A robot's forearm must roll through a full turn and then be stopped, by a lug on the rolling flange that meets a loose, swinging stop on the fixed side; 300 a year. The stop hangs below a fixed ring on a vertical shoulder screw, 5 mm thick with 7 mm free under the ring and a head 9 mm wide and 4 mm high. From that pivot the housing's face lies 10 mm behind, and the flange begins 14.5 mm in front, its rim 1 mm lower than the ring; the lug is 7 mm wide, spans 14.5 to 24 mm in front, hangs 11 mm below the rim and pushes about 55 mm from the roll axis. At worst the drive pushes with its peak of 50 N m, indoors and in plain view.

The lug pushes with 50 / 0.055 = 910 N. I let it swing the nose aside until a heel on the same side meets the housing, which stops the turn.

The nose reaches 25 mm from the pivot, and the two heels sit 12.4 mm to either side. They allow about 35° each way, which lets the lug pass the middle by a few degrees from both directions. At that angle the heel presses with 910 × 18 / 9.9 = 1.7 kN, over the full 11 mm height. With the lug 8 mm and the heel 5.8 mm below the ring, the screw's shoulder bends at √(7,300² + 9,900²) / 12.3 = 1,000 MPa, so it needs class 12.9 and a test.

The front is cut down by 4.5 mm from the top, so it swings under the flange's rim and still overlaps the lug by 6.5 mm. The pivot hole is 5.1 mm, and a counterbore hides the screw's head. Milled 6061 suits this small contour, and anodising protects it.

CAD program (FreeCAD, mm):

```python
"""Stop dog. The origin is on the pivot's axis in the dog's top face, drawn 0.3 mm below the ring; x points to the flange, z up."""

import math
import FreeCAD as App
import Part
from FreeCAD import Vector


def arcs(outline):
    """Start, middle and end of each arc."""
    heads = [math.atan2(b[1] - a[1], b[0] - a[0]) - math.asin((b[2] - a[2]) / math.dist(a[:2], b[:2])) for a, b in zip(outline, outline[1:] + outline[:1])]
    found = []
    for (u, v, r), come, go in zip(outline, heads[-1:] + heads, heads):
        turn = (go - come) % math.tau if r > 0 else -((come - go) % math.tau)
        found.append([(u + r * math.sin(t), v - r * math.cos(t)) for t in (come, come + turn / 2, come + turn)])
    return found


def sketch(z, outline):
    bends = [[Vector(u, v, z) for u, v in arc] for arc in arcs(outline)]
    edges = []
    for a, b in zip(bends, bends[1:] + bends[:1]):
        edges += [Part.Arc(*a).toShape(), Part.LineSegment(a[2], b[0]).toShape()]
    return Part.Face(Part.Wire(edges))


def mirrored_v(half):
    """The upper half, from right to left, and its mirror image."""
    return half + [(u, -v, r) for u, v, r in reversed(half) if v]


DOG_HEEL = (-0.5, 12.4, 2.5)
DOG_HIGH = 11
DOG = mirrored_v([(22, 0, 3), (14, 14, -10), DOG_HEEL, (0, 0, 6.5)])
PIVOT = 5

piece = sketch(-DOG_HIGH, DOG).extrude(Vector(0, 0, DOG_HIGH))

# step that clears the flange
piece = piece.cut(Part.makeBox(33 - 10.5, 24, 4.5, Vector(10.5, -12, -4.5)))

# pivot
piece = piece.cut(Part.makeCylinder((PIVOT + 0.1) / 2, DOG_HIGH + 1, Vector(0, 0, -DOG_HIGH - 1)))

# head of the pivot
piece = piece.cut(Part.makeCylinder(9.5 / 2, 4.4, Vector(0, 0, -DOG_HIGH)))

result = piece
Part.show(result)
```
